A sealed motor body ends in a flat face, 83 mm square with its corners cut back 14.3 mm each way to an 8 mm inner radius, and this part closes it against water jets. From the centre of that face: the cavity is 64 mm across, an O-ring of 1.5 mm cord lies in a groove from Ø67.3 to Ø71.7, and four M3 threads, 8 mm deep, sit on an 85 mm circle at 31.5° from horizontal and every 90° on. Four sunk screw heads on the same circle at 58.5° should be hidden. The outside carries a 50 x 32 mm adhesive plate and should have no proud screw heads. Up to 10 mm of depth is free behind the face. The yearly need is 1,000.

The O-ring groove is already in the mating face, so a plain flat plate will do. I laser-cut it from 5052 sheet, which needs no tool of its own, then drill and countersink four holes in a jig.

The outline repeats the body's section, reliefs included, so it hides the four screw heads and leaves no ledge.

Sheet 3.04 mm thick is set by the flat-headed screws: a 6.8 mm countersink on a 3.4 mm hole is 1.7 mm deep and leaves 1.3 mm under it. Sheet of 1.5 mm would be cut right through. The M3 x 10 screws then reach about 7 mm into their threads. The middle stays plain for the adhesive plate.

The model, in CadQuery:

```python
"""Rear cover."""

import math
import cadquery as cq

CLEARANCE = {2.5: 2.9, 3: 3.4, 4: 4.5, 5: 5.5}
BODY_W, FLAT_W, RELIEF_R, BODY_EDGE_R = 83, 54.4, 8, 0.8
COVER_T = 3.04  # 0.12 inch sheet
LAND_CIRCLE = 85
LAND_ANGLE = 31.5
COUNTERSINK_D = 6.8


def polar(radius, angle):
    return radius * math.cos(math.radians(angle)), radius * math.sin(math.radians(angle))


def circle_of(diameter, count, first):
    return [polar(diameter / 2, first + k * 360 / count) for k in range(count)]


COVER_SCREWS = circle_of(LAND_CIRCLE, 4, LAND_ANGLE)


def body_section(length):
    """The square section, its corners relieved for the mounting bolts and their key."""
    across = cq.Workplane("XY").rect(BODY_W, FLAT_W).extrude(length).edges("|Z").fillet(BODY_EDGE_R)
    upright = cq.Workplane("XY").rect(FLAT_W, BODY_W).extrude(length).edges("|Z").fillet(BODY_EDGE_R)
    reach = FLAT_W / 2 + 1
    return (
        across.union(upright)
        .edges("|Z")
        .edges(cq.selectors.BoxSelector((-reach, -reach, -1), (reach, reach, length + 1)))
        .fillet(RELIEF_R)
    )


cover = (
    body_section(COVER_T)
    .faces(">Z")
    .workplane(origin=(0, 0, COVER_T))
    .pushPoints(COVER_SCREWS)
    .cskHole(CLEARANCE[3], COUNTERSINK_D, 90)
)

result = cover
```
